This is the second rotor of a two-stage fan, turning at 13,000 rpm against the swirl of the first, anticlockwise seen from the outlet. It should add about 250 Pa.

Heights count from the joint between the two fan frames, toward the outlet. It goes on a steel motor cup, 20 mm in diameter and 14.5 tall, whose open end is at 8.5; the cup widens to 20.3 there. The motor's supports end below that. The duct's radius is 18.94 at 8.5 and 19.12 at the outlet face, 26 up, and nothing may stand past that face. Motor and impeller are balanced together to G6.3, so give the balancer somewhere to add weight. It runs in warm air for years and must be UL 94 V-0. 100,000 a year.

At 13,000 rpm the tips move at 25 m/s close to the duct, so the material must stay stiff and true when warm: PBT-GF30 V0, injection moulded.

Tips at radius 18.5 leave 0.44 at the lower edge and 0.59 at the upper, where the duct has widened. There are four blades. Each spans about 74° of its 90°, so none hides another along the axis and two mould halves part along their edges without slides. The steps between the halves lean 3° where they shut.

The hub leaves 0.08 round the cup for adhesive. Four crush ribs reach 0.04 into the cup's radius and centre it while the glue sets. Their number matches the blades, which keeps the piece symmetrical. The crown is 1.5 thick and ends 1.5 short of the outlet face. Ten pockets in it, 0.6 deep, hold balancing putty.

The model, in CadQuery:

```python
"""Exhaust impeller."""

from math import cos, radians, sin, tan

import cadquery as cq

EXHAUST_L = 26
DRAFT, SHUT_OFF = 0.6, 3  # degrees, on plastic and where the halves of a mould shut on each other
CUP_D = 20
HUB_R, HUB_Z, HUB_WALL, HUB_BACK, TIP_R = 11.6, 8.5, 1.5, 1.5, 18.5
HUB_DRAFT, ROOT_R, BOND, RIB_R, TIGHT = 1.5, 10.7, 0.08, 0.5, 0.08
BLADE_W = [3.5, 5, 6.5, 7.5, 8, 7.5, 4.5]  # degrees, from the thin tail to the nose
POCKET_R, POCKET_DEPTH, POCKET_RIB, POCKETS = (6.5, 9.5), 0.6, 1, 10  # for putty, to balance each rotor to G6.3
EXHAUST_BLADES = dict(count=4, sweep=70, trailing=EXHAUST_L - 3, leading=HUB_Z)


def slope(angle):
    return tan(radians(angle))


def toward(point, length, angle):
    return point[0] + length * cos(radians(angle)), point[1] + length * sin(radians(angle))


def cone(bottom_r, top_r, height):
    """A cone that stands on the hub's open end."""
    return cq.Workplane(obj=cq.Solid.makeCone(bottom_r, top_r, height, cq.Vector(0, 0, HUB_Z)))


def blade_rows(count, sweep, trailing, leading):
    """Height, angle and width of a cambered blade's sections, from the bottom up."""
    along = [k / (len(BLADE_W) - 1) for k in range(len(BLADE_W))]
    return sorted((trailing + u * (leading - trailing), 5 + sweep * (0.7 * u + 0.3 * u * u), w) for u, w in zip(along, BLADE_W))


def under_blade(rows):
    """All that lies below one blade, seen along the axis."""
    top, end, width = rows[-1]
    hand = 1 if end > rows[0][1] else -1
    end += hand * width / 2
    room = cq.Workplane("XY")
    for z, angle, _ in rows:
        edge = toward((0, 0), 0.1 + (top - z) * slope(SHUT_OFF), end + 90 * hand)
        points = [toward((0, 0), ROOT_R - 0.2, angle), toward((0, 0), 26, angle), toward(edge, 26, end), toward(edge, ROOT_R - 0.2, end)]
        room = room.copyWorkplane(cq.Workplane("XY", origin=(0, 0, z))).polyline(points[::hand]).close()
    return room.loft()


length = EXHAUST_L
blades = EXHAUST_BLADES

rows, height = blade_rows(**blades), length - HUB_BACK - HUB_Z
rise, depth = height * slope(HUB_DRAFT), height - HUB_WALL
flare = depth * slope(DRAFT)

blade = cq.Workplane("XY")
for z, angle, width in rows:
    blade = (
        blade.copyWorkplane(cq.Workplane("XY", origin=(0, 0, z)))
        .moveTo(*toward((0, 0), ROOT_R, angle - width / 2))
        .lineTo(*toward((0, 0), TIP_R, angle - width / 2))
        .threePointArc(toward((0, 0), TIP_R, angle), toward((0, 0), TIP_R, angle + width / 2))
        .lineTo(*toward((0, 0), ROOT_R, angle + width / 2))
        .close()
    )
blade = blade.loft()
# below a blade the hub is drafted the other way
blade = blade.union(under_blade(rows).intersect(cone(HUB_R + 0.15, HUB_R + 0.15 + rise, height)))

part = cone(HUB_R, HUB_R - rise, height).faces(">Z").edges().fillet(1.2)
part = part.union(
    cq.Workplane("XY").polarArray(0, 0, 360, blades["count"]).eachpoint(lambda loc: blade.val().moved(loc))
)

# room for the cup and its adhesive, and crush ribs that centre the cup
part = part.cut(cone(CUP_D / 2 + BOND + flare, CUP_D / 2 + BOND, depth))
rib = cone(RIB_R - flare, RIB_R, depth)
part = part.union(
    cq.Workplane("XY")
    .polarArray((CUP_D - TIGHT) / 2 + RIB_R, 0, 360, blades["count"])
    .eachpoint(lambda loc: rib.val().moved(loc))
)

back = (0, 0, HUB_Z + height)
pocket_ribs = (
    cq.Workplane("XY", origin=back)
    .polarArray(POCKET_R[0], 0, 360, POCKETS)
    .rect(POCKET_R[1], POCKET_RIB)
    .extrude(-POCKET_DEPTH)
)
pockets = (
    cq.Workplane("XY", origin=back)
    .circle(POCKET_R[1])
    .circle(POCKET_R[0])
    .extrude(-POCKET_DEPTH)
    .cut(pocket_ribs)
)

result = part.cut(pockets)
```
